This lid closes a small-parts tray in a rolling tool chest and shows the maker's badge, a 76 x 30 mm film; 100,000 a year. Measured from the floor under the chest's middle (x toward the hinge, y across, z up, mm), it turns on 4 mm pins at x 295, z 394, between 22 mm wide tray blocks at y ±59 and ±102 with tops at z 399. The bin's walls and partitions (y ±46) end at z 397 (the hinge-side wall, x 282 to 284, has a 3.4 mm wide slot down to z 390.3 for each lid rib that crosses it, and the nose-side wall, x 7 to 9, a 21 mm wide notch at y 0 down to z 387.8), a 2 mm ledge at z 388 has slots at x 55 with outer edges at y ±148.3, posts at z 373 reach x 31 and y ±168, and a 3.5 mm latch wire at y ±160 presses down there with about 245 N a side, half of it on this lid and half on the next. A second lid meets it at x 0, one 6 mm padlock shackle must tie both, small parts must stay in their cells, and someone will lean 50 N on the open lid's free edge.

A 2 mm PP plate, corrugated for stiffness, comes from two mould halves and one slide. Ribs underneath stop 0.5 mm above the partitions, which keeps small parts from crossing them. They run on to one more rib, 1.4 mm thick, all round over the bin's outer walls, at x 8 and 283 and y ±138.3, down to z 397.5; ended at the pocket, x 279, they would leave 3 mm open beside the hinge-side wall. Without the rib all round there would be gaps of 11 mm at the long sides, 3 mm at the hinge and 2 mm or more at the nose, and washers could slip out there when the chest is tilted, as it is to roll. Where the walls are slotted the lid reaches lower: a rib at y ±130 stands in a slot that would otherwise be a hole of 3.4 x 7 mm, and a tongue beside the finger's passage narrows the slits in the nose-side notch from 1.6 to 0.6 mm. Beside each rib in the hinge-side slots 1 mm stays free for the hinge's play, and an M3 washer, 0.5 mm thick, can still slip through there on edge.

The knuckles pass alternately over and under the pins, so the two halves form the pin's channel without a long core. At 110 degrees the lid's edge lands on the tray's blocks, 11 mm from the pins. There 50 N becomes 50 x 294 / 11 = 1.3 kN, so the plate is about 3.2 mm thick near the hinge and ribbed. I still expect the stops' corners to whiten.

An ear at each side puts a 3 mm shelf on the tray's post. The latch wire lies on it between ribs and a lip, and so presses straight onto the post. A catch at each side has a 1.2 mm barb with a 40 degree ramp, which lets go when the nose is lifted. A bridge across the nose serves the finger and the padlock. The badge lies in a raised frame.

CAD program (FreeCAD, mm):

```python
"""Badge lid."""

import FreeCAD as App
import Part
from FreeCAD import Vector
from math import cos, radians, sin, sqrt, tan

DRAFT, SHUT_OFF = 0.6, 3  # ribs, bosses and pockets; where steel shuts on steel
SIDES = (-1, 1)
FAR = 500  # anywhere beyond a piece
END_RIM_Y = 125
WALL = 2
GAP = 1  # from the chest's middle
LEDGE_Z = 388
TOP_Z = 410
GRILLE_Y = 51
FRONT_X = 7
BIN_X, BIN_Y = 284, 139.3
BIN_TOP = 397
CELL_YS = (-92, 0, 92)
DIVIDER_X = 145
POST_X, POST_Y, POST_Z = 31, 168, 373
HINGE_X, HINGE_Z, HINGE_D, KNUCKLE_R = 295, 394, 4, 5
BLOCK_YS = (59, 102)
BLOCK_W = 22
HINGE_END_Y = 133
LID_X, LID_Y, SLOPE_X, LID_NOTCH, NOSE_Y = 2, 148, 268, 8.5, 13
GROOVES, GROOVE_W, GROOVE_DEPTH, FIELD_Z = ((65, 40), (18, 82), (18, 124)), 22, 6, 408  # each groove's start and y
POCKET_XS, POCKET_Y, POCKET_Z, POCKET_R, POCKET_RIB_PITCH = (208, 279), 38, 386, 110, 6
FINGER_X, FINGER_R, FINGER_Z, PASSAGE_W, BRIDGE_Z = 26, 19, 390.3, 14, 405
PAD_X, PAD_Y, PAD_CELL, PAD_PITCH, STEP_X, STEP_TOP = 22, 35, 6, 8, 10.5, 401
BADGE_XS, BADGE_Y = (92, 182), 22
SHELF_Z, EAR_RIB_XS = POST_Z + 3, (5.5, 16, 26.5)
SHELF_X = 28.5  # ends short of the bends of the spring wire bail
WINDOW_YS, WINDOW_W = (-123, -80.5, -22, 22, 80.5, 123), 8
LID_RIB_XS = (75, DIVIDER_X, 200)
NECK_RIB_YS, NECK_RIB_X, NECK_RIB_Z, NECK_L, NECK_T = (4, 14, 30, 42, 73, 88, 116, 123, 130), 255, 391, 13, 3.5
CATCH_X = 55
CATCH_W = 14
CATCH_TIP = 379
CATCH_ROOT = 404
KEEPER_Y, BARB, BARB_RAMP = LID_Y + 0.3, 1.2, 40  # the lid opens with about 15 N
BARB_Z = LEDGE_Z - WALL - 0.2 - BARB / tan(radians(BARB_RAMP))
CATCH_LEAD = [(KEEPER_Y + BARB - 0.1, BARB_Z - 0.7), (LID_Y - WALL + 0.7, CATCH_TIP)]  # from the barb to the catch's tip; it centres the closing lid
SLOPE = (TOP_Z - HINGE_Z - KNUCKLE_R) / (HINGE_X - SLOPE_X)
LATCH_Y = 172
WIRE_D = 3.5
BAIL_Y = LATCH_Y - 12  # the bail's top bar


def offset(outline, amount):
    """The outline grown by an amount, with sharp corners."""
    points = [Vector(u, v, 0) for u, v in outline]
    following = points[1:] + points[:1]
    if sum(a.cross(b).z for a, b in zip(points, following)) < 0:
        amount = -amount
    normals = [(b - a).cross(Vector(0, 0, 1)).normalize() for a, b in zip(points, following)]
    moved = [p + (m + n) * (amount / (1 + m.dot(n))) for p, m, n in zip(points, normals[-1:] + normals[:-1], normals)]
    return [(p.x, p.y) for p in moved]


def polygon_face(points):
    return Part.Face(Part.makePolygon([*points, points[0]]))


def prism(axis, outlines, start, end, angle=DRAFT, grow=0):
    """Extrudes an outline, or a tuple of them, in (y, z), (x, z) or (x, y) along x, y or z. It narrows from start to end by the draft angle."""
    place = {"x": lambda u, v, s: Vector(s, u, v), "y": lambda u, v, s: Vector(u, s, v), "z": lambda u, v, s: Vector(u, v, s)}[axis]
    inset = abs(end - start) * tan(radians(angle))
    solids = []
    for outline in outlines if isinstance(outlines, tuple) else (outlines,):
        a = [place(u, v, start) for u, v in offset(outline, grow)]
        b = [place(u, v, end) for u, v in offset(outline, grow - inset)]
        loops = [a, b, *zip(a, a[1:] + a[:1], b[1:] + b[:1], b)]
        solids.append(Part.Solid(Part.Shell([polygon_face(loop) for loop in loops])))
    return Part.makeCompound(solids)


def rect(u0, u1, v0, v1):
    return [(u0, v0), (u1, v0), (u1, v1), (u0, v1)]


def span(middle, width):
    return middle - width / 2, middle + width / 2


def about_u(half):
    """The whole of an outline that is symmetric in its first coordinate."""
    return half + [(-u, v) for u, v in reversed(half)]


def about_v(half):
    return half + [(u, -v) for u, v in reversed(half)]


def both_sides(shape):
    """The shape together with its mirror image across y = 0."""
    return shape.fuse(shape.mirror(Vector(0, 0, 0), Vector(0, 1, 0)))


def knuckle_spans(play, end=HINGE_END_Y):
    """The stretches of y between the tray's hinge blocks."""
    edges = [edge for y in BLOCK_YS for edge in span(y, BLOCK_W + 2 * play)] + [end - play]
    edges = sorted(edges + [-y for y in edges])
    return list(zip(edges[::2], edges[1::2]))


def hexagon(u, v, r):
    return [(u + r * sin(radians(a)), v + r * cos(radians(a))) for a in range(0, 360, 60)]


def scooped_pocket(t):
    """The pocket in the lid's top, grown by t."""
    outline = [(10, TOP_Z + 4), (10, POCKET_Z), (POCKET_R - TOP_Z + POCKET_Z, POCKET_Z), (POCKET_R + 6, TOP_Z + 4)]
    middle = POCKET_XS[0] + POCKET_R
    profile = polygon_face([Vector(middle + u, 0, v) for u, v in offset(outline, t)])
    scoop = profile.revolve(Vector(middle, 0, 0), Vector(0, 0, 1), 360)
    circles = [edge for edge in scoop.Edges if isinstance(edge.Curve, Part.Circle)]
    circles.sort(key=lambda edge: edge.Curve.Radius)
    scoop = scoop.makeFillet(30 + t, [circles[-2]])  # the outer edge of the floor
    top, bottom = TOP_Z + 1, POCKET_Z - 3
    sections = []
    for z, grow in ((top, t), (bottom, t - (top - bottom) * tan(radians(3)))):
        x, y, r = POCKET_XS[1] + grow, POCKET_Y + grow, 5 + grow
        k = r * (1 - sqrt(0.5))
        p = [
            Vector(u, v, z)
            for u, v in ((0, -y), (x - r, -y), (x - k, k - y), (x, r - y), (x, y - r), (x - k, y - k), (x - r, y), (0, y))
        ]
        curves = [
            Part.LineSegment(p[0], p[1]),
            Part.Arc(p[1], p[2], p[3]),
            Part.LineSegment(p[3], p[4]),
            Part.Arc(p[4], p[5], p[6]),
            Part.LineSegment(p[6], p[7]),
            Part.LineSegment(p[7], p[0]),
        ]
        sections.append(Part.Wire([curve.toShape() for curve in curves]))
    return scoop.common(Part.makeLoft(sections, True, True))


def lid_body(t):
    """The lid's outer form, or with t = WALL the room under it."""
    narrow, flank = HINGE_END_Y - 0.5, t / cos(radians(30))
    body = (
        prism("z", about_v([(LID_X, LID_Y), (SLOPE_X + 4, LID_Y), (SLOPE_X + 4 + LID_Y - narrow, narrow), (HINGE_X + 5 * t, narrow)]), POST_Z, TOP_Z - t, grow=-t)
        .common(prism("y", [(0, 0), (0, TOP_Z - 17), (13, TOP_Z + 5), (SLOPE_X - 5 / SLOPE, TOP_Z + 5), (FAR, TOP_Z - (FAR - SLOPE_X) * SLOPE), (FAR, 0)], -FAR, FAR, 0, -t))
        .common(prism("x", about_u([(LID_Y + 5, 0), (LID_Y + 5, TOP_Z - 10), (LID_Y - 10, TOP_Z + 5)]), -FAR, FAR, 0, -t))
    )
    for y in (side * y for _, y in GROOVES[1:] for side in SIDES):  # sunk facets in the bevel
        body = body.cut(prism("y", [(0, TOP_Z - 11), (4.1, TOP_Z - 11), (11.2, TOP_Z + 1), (0, TOP_Z + 1)], *span(y, GROOVE_W + 2 * t), 0, t))
    return (
        body
        .cut(prism("z", rect(-FAR, STEP_X, 3 - GRILLE_Y, GRILLE_Y - 3), TOP_Z, STEP_TOP - t, grow=t))  # a step on each side of the nose
        .fuse(prism("z", about_v([(GAP, NOSE_Y), (GAP + 12, NOSE_Y + 12), (FINGER_X, NOSE_Y + 12)]), POST_Z, FIELD_Z - t, grow=-t))
        .cut(prism("z", rect(-FAR, FAR, -GRILLE_Y, GRILLE_Y), TOP_Z, FIELD_Z - t, 30, flank))
        .cut(prism("z", tuple(rect(x, FAR, *span(side * y, GROOVE_W)) for x, y in GROOVES for side in SIDES), TOP_Z, TOP_Z - GROOVE_DEPTH - t, 30, flank))
        .cut(scooped_pocket(t))
        .cut(prism("z", hexagon(FINGER_X, 0, FINGER_R), TOP_Z, FINGER_Z - t, 10, t))
        .cut(prism("z", about_v([(-5, PASSAGE_W / 2 + 0.3), (FINGER_X, PASSAGE_W / 2 - 0.3)]), TOP_Z, FINGER_Z - t, grow=t))  # from the finger well through the nose
    )


def window_slots():
    """Where the knuckles pass under the pins instead of over them."""
    return prism("z", tuple(rect(0, FAR, *span(y, WINDOW_W)) for y in WINDOW_YS), HINGE_Z + KNUCKLE_R + 2, HINGE_Z - KNUCKLE_R - 2, SHUT_OFF)


def pin_channel(to):
    """A round-ended notch along the pins that opens toward the height `to`."""
    r, height = HINGE_D / 2 + 0.15, to - HINGE_Z
    flare = r + abs(height) * tan(radians(1))
    left, right = Vector(HINGE_X - r, LID_Y, HINGE_Z), Vector(HINGE_X + r, LID_Y, HINGE_Z)
    arc = Part.Arc(left, Vector(HINGE_X, LID_Y, HINGE_Z + (-r if height > 0 else r)), right)
    sides = Part.makePolygon([right, Vector(HINGE_X + flare, LID_Y, to), Vector(HINGE_X - flare, LID_Y, to), left])
    channel = Part.Face(Part.Wire([arc.toShape(), *sides.Edges])).extrude(Vector(0, -2 * LID_Y, 0))
    return channel.common(window_slots()) if height > 0 else channel.cut(window_slots())


under, groove, (catch_in, catch_out) = BIN_TOP + 0.5, WIRE_D / 2 + 0.3, span(CATCH_X, CATCH_W)

# with ribs across it, over the partitions and the bin's outer walls, and behind the knuckles and stops
room = (
    lid_body(WALL)
    .cut(prism("z", tuple(rect(*span(x, 1.4), -FAR, FAR) for x in LID_RIB_XS), TOP_Z, under))
    .cut(prism("z", tuple(rect(0, BIN_X - WALL / 2, *span(y / 2, 1.4)) for y in CELL_YS if y), TOP_Z, under))
    .cut(prism("z", tuple(rect(*span(x, 1.4), 1 - BIN_Y, BIN_Y - 1) for x in (FRONT_X + WALL / 2, BIN_X - WALL / 2)), TOP_Z, under))
    .cut(prism("z", tuple(rect(FRONT_X, BIN_X, *span(side * (BIN_Y - WALL / 2), 1.4)) for side in SIDES), TOP_Z, under))
    .cut(prism("z", rect(*span(FRONT_X + WALL / 2, 1.2), *span(0, PASSAGE_W + 6)), TOP_Z, FINGER_Z - 1))  # a tongue in the notch of the nose-side wall
)
for ys, end in ((NECK_RIB_YS, HINGE_X - 2), (BLOCK_YS, HINGE_X - LID_NOTCH - 0.6)):
    room = room.cut(prism("z", tuple(rect(NECK_RIB_X, end, *span(side * y, 1.6)) for y in ys for side in SIDES), TOP_Z, NECK_RIB_Z))
neck = HINGE_Z + KNUCKLE_R - NECK_T  # the plate is thicker between the stops and the knuckles
room = room.cut(prism("y", [(HINGE_X, neck), (HINGE_X - NECK_L, neck + NECK_L * SLOPE), (HINGE_X - NECK_L - 4, TOP_Z), (HINGE_X, TOP_Z)], -FAR, FAR, 0))

# the bail's top bar lies between the ribs and the lip
ear = (
    prism("z", tuple(rect(*span(x, 3.2), LID_Y - 6, POST_Y) for x in EAR_RIB_XS), SHELF_Z, TOP_Z)
    .common(prism("x", [(0, POST_Z), (BAIL_Y - groove, POST_Z), (BAIL_Y - groove, SHELF_Z + 5), (LID_Y + 1, TOP_Z - 2), (LID_Y - 5, TOP_Z - 0.5), (0, TOP_Z - 0.5)], 0, POST_X, 0))
    .fuse(prism("z", rect(GAP, SHELF_X, LID_Y - 1, POST_Y), POST_Z, SHELF_Z, 0))
    .fuse(prism("z", rect(GAP, SHELF_X, BAIL_Y + groove, POST_Y - 1.5), SHELF_Z, SHELF_Z + 4.5, 10))
)

# the skirt laps over the bin's walls, and stays long only at the ears and as a catch on each side
reliefs = (
    prism("z", (rect(POST_X, catch_in - 1, END_RIM_Y, FAR), rect(catch_out + 1, FAR, END_RIM_Y, FAR), rect(-5, FRONT_X, -5, LID_Y - 3)), POST_Z - 1, FINGER_Z - WALL)
    .fuse(prism("z", rect(POST_X, SLOPE_X, END_RIM_Y, FAR), POST_Z - 1, CATCH_TIP, 0))
    .fuse(prism("z", tuple(rect(x, x + 2, LID_Y - 4, FAR) for x in (catch_in - 2, catch_out)), POST_Z - 1, CATCH_ROOT))
    .fuse(prism("x", CATCH_LEAD + [(KEEPER_Y + BARB, CATCH_TIP)], catch_in - 1, catch_out + 1, 0))
    .fuse(prism("z", rect(SLOPE_X - 2, FAR, END_RIM_Y, FAR), POST_Z - 1, under))
    .fuse(prism("z", tuple(rect(HINGE_X - LID_NOTCH, FAR, *span(y, BLOCK_W + 1)) for y in BLOCK_YS), POST_Z, TOP_Z, 0))
)

tip, back = KEEPER_Y + BARB, LID_Y - 0.5  # the barb's ramp lets go when the nose is lifted
side_parts = (
    prism("x", [(back, BARB_Z + (tip - back) / tan(radians(BARB_RAMP))), (tip, BARB_Z), *CATCH_LEAD], *span(CATCH_X, CATCH_W - 2), 0)
    .fuse(prism("z", rect(*span(PAD_X, 2 * PAD_PITCH + 2), *span(PAD_Y, 3 * PAD_PITCH + 2)), FIELD_Z, FIELD_Z + 0.7, 30))  # chequered pad
    .cut(prism("z", tuple(rect(*span(x, PAD_CELL), *span(PAD_Y + k * PAD_PITCH, PAD_CELL)) for x in span(PAD_X, PAD_PITCH) for k in (-1, 0, 1)), FIELD_Z + 0.7, FIELD_Z, 30))
    .fuse(prism("z", rect(*span(BIN_X - WALL / 2, 5), *span(NECK_RIB_YS[-1], 1.3)), under + 1, NECK_RIB_Z))  # the reliefs shorten this rib; here it still stands in its slot in the bin's wall
)

flat = HINGE_X - KNUCKLE_R + 1
knuckles = []
for y0, y1 in knuckle_spans(0.5):
    barrel = Part.makeCylinder(KNUCKLE_R, y1 - y0, Vector(HINGE_X, y0, HINGE_Z), Vector(0, 1, 0))
    barrel.rotate(Vector(HINGE_X, 0, HINGE_Z), Vector(0, 1, 0), -90)  # turns the seam to the flat side
    knuckles.append(barrel.fuse(prism("y", rect(flat - 0.5, HINGE_X - 2, HINGE_Z, HINGE_Z + KNUCKLE_R), y0, y1, 0)))
knuckles = Part.makeCompound(knuckles).cut(prism("z", rect(0, flat, -FAR, FAR), HINGE_Z - KNUCKLE_R, TOP_Z))

lid = (
    lid_body(0)
    .fuse(both_sides(ear))
    .fuse(prism("z", tuple(rect(POCKET_XS[1] - 3, POCKET_XS[1] + 1, *span(k * POCKET_RIB_PITCH, 2.4)) for k in range(-5, 6)), POCKET_Z - 1, TOP_Z - GROOVE_DEPTH - 1, 1.5))
    .cut(room)
    .cut(both_sides(reliefs))
    .fuse(knuckles)
    .fuse(both_sides(side_parts))
    .fuse(prism("z", rect(GAP + 0.5, STEP_X - 0.5, *span(0, PASSAGE_W + 2)), BRIDGE_Z, FIELD_Z, 0))  # a finger hooks under it, or the shackle of a padlock
    .cut(pin_channel(HINGE_Z - KNUCKLE_R - 1))
    .cut(pin_channel(HINGE_Z + KNUCKLE_R + 2))
    .fuse(prism("z", rect(*BADGE_XS, -BADGE_Y, BADGE_Y), FIELD_Z, FIELD_Z + 1.5, 30))
    .cut(prism("z", rect(*BADGE_XS, -BADGE_Y, BADGE_Y), FIELD_Z + 1.5, FIELD_Z + 0.3, 30, -6))
)

result = lid.removeSplitter()
Part.show(result)
```
